On the right flank of a breaker cabinet, an upright stiffener joins the 3 mm side plate to the rear wall and gives transport lashings a hold. Measure outward from the side plate's outer face, backward from the cabinet's front, and up from the ground. The wall and the beam below it stick out 22 mm; their common back face lies at depth 200, the wall's front at 195 and the beam's, from height 72 to 200, at 192. The wall ends at height 490. The side plate has an opening from depth 141 to the wall, 73 to 205 high, which must be covered; bolt washers reach 3.5 mm out through it. There is room for 71 mm outward. A lashing hook holds half of the 165 kg breaker, taken as 165 × 9.81 / 2 = 809 N, pulling downward near the top. The cabinet is for indoor use. Yearly need: 600.

A bent angle is enough here, because the side plate and the rear wall supply the other two sides of a closed box. I make it 25 mm wide and 65 mm deep in 3 mm S235, which welds to its neighbours. Its web lies against the ends of wall and beam, and covers the opening with 18.5 mm to spare over the washers.

Tabs 16 mm wide fold back from the front flange at top and bottom. They stop 1 mm short of the wall and the beam, so bending scatter cannot hold the channel off. A 3 mm relief beside each tab keeps its bend from tearing into the long one.

The lashing slot in the web is pear-shaped: the hook enters at the 26 mm wide top and settles in the 18 mm bottom, where it bears with 809 / (18 × 3) = 15 MPa. Behind it are 22 mm for the hook's tip. The flange also has a slot of 5 × 150 mm, and the top tab an 8 mm hole.

The part in FreeCAD (millimetres):

```python
"""Side channel right. Stiffens the side; its upper slot takes a lashing hook. x = 0 lies on the side plate."""

from math import acos, atan2, cos, degrees, radians, sin
import FreeCAD as App
import Part
from FreeCAD import Vector


def polar(radius, angle, about):
    return about + Vector(radius * cos(radians(angle)), radius * sin(radians(angle)), 0)


def heading(a, b):
    return degrees(atan2(b.y - a.y, b.x - a.x))


def layer(start, thickness):
    return start, start + thickness


def thick(span):
    return span[1] - span[0]


def mid(span):
    return (span[0] + span[1]) / 2


SHEET_T = 3
WALL_Y = layer(195, 5)
BEAM_Y = (WALL_Y[1] - 8, WALL_Y[1])
CHANNEL_W, CHANNEL_Y, CHANNEL_Z, CHANNEL_TAB = 25, (135, 200), (72, 490), 16
LIFT_SLOT_Y, LIFT_SLOT_Z, LIFT_SLOT_R = 171, (453, 471), (9, 13)
CHANNEL_SLOT_X, CHANNEL_SLOT_Z, CHANNEL_SLOT_W = 11, (140, 290), 5
TAB_HOLE, TAB_HOLE_D = (CHANNEL_TAB / 2, LIFT_SLOT_Y), 8


def arm(a, radius_a, b, radius_b):
    """Two round ends and the tangents between them."""
    way, spread = heading(a, b), degrees(acos((radius_a - radius_b) / (b - a).Length))
    left_a, right_a, left_b, right_b = [polar(r, way + s * spread, p) for p, r in ((a, radius_a), (b, radius_b)) for s in (1, -1)]
    return Part.Face(Part.Wire([
        Part.Arc(left_a, polar(radius_a, way + 180, a), right_a).toShape(),
        Part.makeLine(right_a, right_b),
        Part.Arc(right_b, polar(radius_b, way, b), left_b).toShape(),
        Part.makeLine(left_b, left_a),
    ]))


def block(x, y, z):
    return Part.makeBox(abs(thick(x)), abs(thick(y)), abs(thick(z)), Vector(min(x), min(y), min(z)))


def rounded(shape, radius, middles):
    """Fillet the edges that have their middles at these points."""
    edges = [e for e in shape.Edges if any(e.CenterOfMass.distanceToPoint(p) < 1e-5 for p in middles)]
    return shape.makeFillet(radius, edges)


t = SHEET_T
front, web, sole, lid = CHANNEL_Y[0] + t, CHANNEL_W - t, CHANNEL_Z[0] + t, CHANNEL_Z[1] - t

# Front and web, bent with inside radius t
outer = rounded(block((0, CHANNEL_W), CHANNEL_Y, CHANNEL_Z), 2 * t,
                [Vector(CHANNEL_W, CHANNEL_Y[0], mid(CHANNEL_Z))])
inner = rounded(block((0, web), (front, CHANNEL_Y[1]), CHANNEL_Z), t,
                [Vector(web, front, mid(CHANNEL_Z))])
channel = outer.cut(inner)
for end in (layer(CHANNEL_Z[0], 3 * t), layer(CHANNEL_Z[1], -3 * t)):
    channel = channel.cut(block((0, CHANNEL_W - 2 * t), layer(CHANNEL_Y[0], t), end))

# Tabs at both ends, the lower one shorter
tab_x, tab_end = (0, CHANNEL_TAB), WALL_Y[0] - 1
outer = rounded(block(tab_x, (CHANNEL_Y[0], tab_end), CHANNEL_Z), 2 * t,
                [Vector(mid(tab_x), CHANNEL_Y[0], z) for z in CHANNEL_Z])
inner = rounded(block(tab_x, (front, tab_end), (sole, lid)), t,
                [Vector(mid(tab_x), front, z) for z in (sole, lid)])
tabs = outer.cut(inner).cut(block(tab_x, (BEAM_Y[0] - 1, tab_end), (CHANNEL_Z[0], sole)))
piece = channel.fuse(tabs).removeSplitter()

# Lashing slot in the web
lift_slot = arm(Vector(LIFT_SLOT_Y, LIFT_SLOT_Z[0], 0), LIFT_SLOT_R[0],
                Vector(LIFT_SLOT_Y, LIFT_SLOT_Z[1], 0), LIFT_SLOT_R[1]).extrude(Vector(0, 0, -t))
side = App.Placement(Vector(CHANNEL_W, 0, 0), App.Rotation(Vector(1, 1, 1), 120))
piece = piece.cut(lift_slot.transformed(side.toMatrix()))

# Long slot in the front
r = CHANNEL_SLOT_W / 2
channel_slot = arm(Vector(CHANNEL_SLOT_X, CHANNEL_SLOT_Z[0] + r, 0), r,
                   Vector(CHANNEL_SLOT_X, CHANNEL_SLOT_Z[1] - r, 0), r).extrude(Vector(0, 0, -t))
face = App.Placement(Vector(0, CHANNEL_Y[0], 0), App.Rotation(Vector(1, 0, 0), 90))
piece = piece.cut(channel_slot.transformed(face.toMatrix()))

# Hole in the upper tab
piece = piece.cut(Part.makeCylinder(TAB_HOLE_D / 2, t, Vector(*TAB_HOLE, lid)))

result = piece.removeSplitter()
Part.show(result)
```
